The tall head of a pipetting robot has a folded channel as its cover, open at the top and on the upper right; this part closes both and is joined to it for good. Origin: the channel's left inner wall, mid-depth, at the top; x right, y rearward. The channel is 131 wide inside, with R1.5 inner folds, and its outline ends at x = 94.1, with an R3 corner there. The right opening reaches 104 down. Four posts with M3 threads hold the finished cover: their ends are at x = 92.6, y = -56 and 20, 17 and 87 below the top. A 30 mm hand wheel, level with the top, turns about x = 32.5, y = -43 and is wound with a finger. Behind the right side, 52 down and centred at y = -18, motor drivers need air. 300 a year.

Top and side meet in one straight edge, so a single sheet folded once closes both. I use 1.5 mm 5052, like the usual folded cover: it bends at R1.5 inside, which gives the R3 outside that the channel's outline asks for, and it welds cleanly. The joint is ground and powder coated.

The sheet is 131 wide and fits between the channel's walls; its two left corners are rounded R1.5 to sit in the folds. The wheel's hole is 35, so 2.5 of air remains all round, and the front edge keeps a web of 5.

Seven slots, 50 x 3 at 9 pitch, lie over the drivers and open about 1,000 mm² for warm air, each too narrow for a finger. The four screw holes are 3.8 for M3, which takes up what welding draws.

The model, in FreeCAD:

```python
"""Head cap. Top and upper right side of the head, welded into the cover.

The brief's origin lies at (-17.5, 0, 154) here; x and y run the same way, and z points up.
"""

import math
import FreeCAD as App
import Part
from FreeCAD import Vector

SHEET, BEND_R, PCB = 1.5, 1.5, 1.6
BOARD_LIFT = 6
VENTS = dict(count=12, pitch=9, long=50, wide=3)
HEAD_LEFT = -19
HEAD_D = 134
HEAD_TOP = 154
HEAD_NOTCH = 50
HEAD_PLATE_X = 36.5
HEAD_PLATE_T = 6
HEAD_PLATE_BACK = HEAD_PLATE_X + HEAD_PLATE_T
HEAD_BOARD_AT = (-18, 102)
COVER_POST = 25
HEAD_BOARD_HOLES = [(x, y) for x in (-38, 38) for y in (-35, 35)]
HEAD_POSTS = [(HEAD_BOARD_AT[0] + x, HEAD_BOARD_AT[1] + y) for x, y in HEAD_BOARD_HOLES]
HEAD_RIGHT = HEAD_PLATE_BACK + BOARD_LIFT + PCB + COVER_POST + SHEET
Z_SCREW = (15, -43)
WHEEL_D = 30
WHEEL_PLAY = 2.5


def row(middle, pitch, count):
    return [middle + pitch * (k - (count - 1) / 2) for k in range(count)]


def bent(right, bottom, left, top, y, t, radius):
    """The section of a bent strip: up the right side, then left along the top."""
    outer = radius + t
    cx, cz = right - outer, top - outer
    k = math.sqrt(0.5)

    a, b = Vector(right, y, bottom), Vector(right, y, cz)
    c, d = Vector(cx, y, top), Vector(left, y, top)
    e, f = Vector(left, y, top - t), Vector(cx, y, top - t)
    g, h = Vector(right - t, y, cz), Vector(right - t, y, bottom)
    edges = [
        Part.LineSegment(a, b).toShape(),
        Part.Arc(b, Vector(cx + outer * k, y, cz + outer * k), c).toShape(),
        Part.LineSegment(c, d).toShape(),
        Part.LineSegment(d, e).toShape(),
        Part.LineSegment(e, f).toShape(),
        Part.Arc(f, Vector(cx + radius * k, y, cz + radius * k), g).toShape(),
        Part.LineSegment(g, h).toShape(),
        Part.LineSegment(h, a).toShape(),
    ]
    return Part.Face(Part.Wire(edges))


def slot(x, y, z, long, wide, depth):
    """An upright slot that goes from x towards -x."""
    r = wide / 2
    s = long / 2 - r
    a, b = Vector(x, y + r, z - s), Vector(x, y + r, z + s)
    c, d = Vector(x, y - r, z + s), Vector(x, y - r, z - s)
    edges = [
        Part.LineSegment(a, b).toShape(),
        Part.Arc(b, Vector(x, y, z + long / 2), c).toShape(),
        Part.LineSegment(c, d).toShape(),
        Part.Arc(d, Vector(x, y, z - long / 2), a).toShape(),
    ]
    return Part.Face(Part.Wire(edges)).extrude(Vector(-depth, 0, 0))


left, half = HEAD_LEFT + SHEET, HEAD_D / 2 - SHEET
section = bent(HEAD_RIGHT, HEAD_NOTCH, left, HEAD_TOP, -half, SHEET, BEND_R)
cap = section.extrude(Vector(0, 2 * half, 0))

# upright edges at the left end of the top
ends = [
    e for e in cap.Edges
    if abs(e.CenterOfMass.x - left) < 1e-4 and abs(abs(e.CenterOfMass.y) - half) < 1e-4
]
cap = cap.makeFillet(BEND_R, ends)

tools = [
    Part.makeCylinder(3.8 / 2, SHEET, Vector(HEAD_RIGHT, y, z), Vector(-1, 0, 0))
    for y, z in HEAD_POSTS
]
tools.append(Part.makeCylinder(WHEEL_D / 2 + WHEEL_PLAY, SHEET, Vector(*Z_SCREW, HEAD_TOP), Vector(0, 0, -1)))
# vents over the drivers
for y in row(HEAD_BOARD_AT[0], VENTS["pitch"], 7):
    tools.append(slot(HEAD_RIGHT, y, HEAD_BOARD_AT[1], VENTS["long"], VENTS["wide"], SHEET))
cap = cap.cut(tools)

result = cap.removeSplitter()
Part.show(result)
```
